At the tip of each drone arm a lamp sits behind a clear lens. This part closes the lens's centre hole and holds lens and lamp board on their plug.

Heights are measured outward along the lamp's axis, from the inner face of the plug's threaded wall.
- Plug: M5 thread from 0 to 5 mm, open behind.
- Lamp board: from 5 to 6.6 mm, with a 5.3 mm centre hole.
- Lens: polycarbonate, outer face at 18 mm, with a 10 mm centre hole that must not be loaded sideways.
- Lens and lamp board are also glued to the plug.
- The outside sees rain and handling; it should offer no grip to bare fingers.
- 900 a year are needed.

Everything here but the spanner's holes is round and on one axis, so the cap is turned from 6061 bar: stem and thread in one chucking, then parted off, faced and drilled.

An M5 stem screws into the plug. Above it, a neck of 3.8 mm passes the board, and an 8 mm shoulder bears on the board at 6.6 mm. The same 8 mm stem passes the lens's hole with 1 mm to spare all round, so it cannot press on the plastic there.

The head is 24 mm across and laps the lens by 7 mm all round. It is only 1.6 mm thick, with a bevelled rim, and its top lies 2 mm above the lens, so there is little to catch or grip. Four 2 mm holes take a pin spanner; they lie over the lens, outside its centre hole, but they go right through the head and let water in under it, 3.2 mm from that hole.

Shoulder and head cannot both seat. The board's thickness alone varies by about 0.16 mm, so a head drawn to touch the lens, 11.4 mm from the shoulder, would either stand off with nothing to seal the gap, or press on the lens before the shoulder reaches the board. The head's underside therefore lies at 18.4 mm, 0.4 mm off the lens. A board 0.16 mm too thin still leaves 0.24 mm for the errors of lens, plug and cap, so the shoulder seats first. A ring of silicone sealant safe for polycarbonate, laid under the head inside the four holes before the cap is screwed home, fills the gap and keeps rain from the lens's hole. Should the lens's glue let go, the head still keeps the lens on.

The part in CadQuery (millimetres):

```python
"""Light cap."""

import cadquery as cq

LENS_H = 16
LIGHT_CAP_D = 24
PLUG_FLANGE = 2
PLUG_FACE = 5
LED_BOARD_T = 1.6
LENS_GAP = 0.4  # the shoulder seats first; a ring of sealant inside the spanner's holes fills this gap

CAP_SEAT, LENS_TOP = PLUG_FACE + LED_BOARD_T, PLUG_FLANGE + LENS_H
CAP_HEAD = LENS_TOP + LENS_GAP
LIGHT_CAP = [(0, -1), (2, -1), (2.5, -0.5), (2.5, PLUG_FACE), (1.9, PLUG_FACE), (1.9, CAP_SEAT), (4, CAP_SEAT), (4, CAP_HEAD), (LIGHT_CAP_D / 2, CAP_HEAD),
             (LIGHT_CAP_D / 2, CAP_HEAD + 1), (LIGHT_CAP_D / 2 - 0.6, CAP_HEAD + 1.6), (0, CAP_HEAD + 1.6)]

cap = cq.Workplane("XZ").polyline(LIGHT_CAP).close().revolve(360, (0, 0), (0, 1))
cap = (
    cap.faces(">Z")
    .workplane(origin=(0, 0, 0))
    .rect(13, 13, forConstruction=True)
    .vertices()
    .hole(2)  # for a pin spanner
)

result = cap
```
